- What it does: pushes a stack of U clips down a leaning rail by gravity alone, with at least 1.2 N left after friction of 0.3.
- Datum: the rail's upper edge, on which the clips hang.
- The rail is 8 mm thick and leans 25° from vertical, so that this edge faces slightly upward.
- Clips are 14 mm wide. Crowns stand 2.7 mm above the edge; legs reach 14.3 mm below it.
- A slot through the rail, 8 mm wide and centred 12 mm below the edge, is there to keep the follower from being lost.
- Round spacers beside the rail begin 20 mm below the edge.
- It may be up to 70 mm long.
- The operator lifts it by hand with wet gloves, many times a day. It is washed with the machine.
- Quantity: 150 a year.

Gravity is the only drive, so the follower needs mass in a small space. Stainless 304 gives it and doesn't rust.

The block is 60 mm long, 20 mm wide and 28 mm deep, and straddles the rail with a slot 8.6 mm wide and 18 mm deep. That is about 24,300 mm³ with its pin, or 0.19 kg. Along the rail it pushes with 0.19 x 9.81 x cos 25° = 1.7 N. Friction takes about 0.2 N, so 1.5 N is left.

Its legs reach past the clip legs, so it presses on the crown and both legs together. They stop 2 mm short of the spacers.

A 6 mm pin crosses the slot 11.5 mm below the edge. It has 0.5 mm of room toward the edge, so the block rests on the rail and the pin only keeps it captive.

It is sawn from 30 x 20 mm flat bar, faced, chamfered, slotted and reamed for the pin.

Its outer edges all have a 1 mm chamfer: sharp, they would cut gloves and fingers that grip it many times a day. This takes off less than 2 g, and the end that presses on the clips still reaches 2 mm past them on each side and 2.7 mm past the tips of their legs.

CAD program (FreeCAD, mm):

```python
"""Follower weight. The rail's upper edge is at x = 0, the legs reach below it toward -x, and z runs up along the rail."""

import FreeCAD as App
import Part
from FreeCAD import Vector

LEAD = 0.5  # lead-in chamfer
RAIL_T = 8
WEIGHT_L = 60
WEIGHT_W = 20
WEIGHT_BACK = 10
WEIGHT_LEG = 18
WEIGHT_SLOT_W = RAIL_T + 0.6
WEIGHT_PIN = 11.5
WEIGHT_EDGE = 1  # chamfer of the outer edges, which the hand grips
FRONT = Vector(0, -1, 0)


def seat(body, place, way, d, depth):
    """A fitting bore with its lead-in."""
    body = body.cut(Part.makeCylinder(d / 2, depth, place, -way))
    return body.cut(Part.makeCone(d / 2 + LEAD, d / 2, LEAD, place, -way))


weight = Part.makeBox(WEIGHT_LEG + WEIGHT_BACK, WEIGHT_W, WEIGHT_L, Vector(-WEIGHT_LEG, -WEIGHT_W / 2, 0))
weight = weight.makeChamfer(WEIGHT_EDGE, weight.Edges)  # before the slot is cut, so that it takes the outer edges alone
weight = weight.cut(Part.makeBox(WEIGHT_LEG, WEIGHT_SLOT_W, WEIGHT_L, Vector(-WEIGHT_LEG, -WEIGHT_SLOT_W / 2, 0)))
weight = seat(weight, Vector(-WEIGHT_PIN, -WEIGHT_W / 2, WEIGHT_L / 2), FRONT, 6, WEIGHT_W)

result = weight.removeSplitter()
Part.show(result)
```
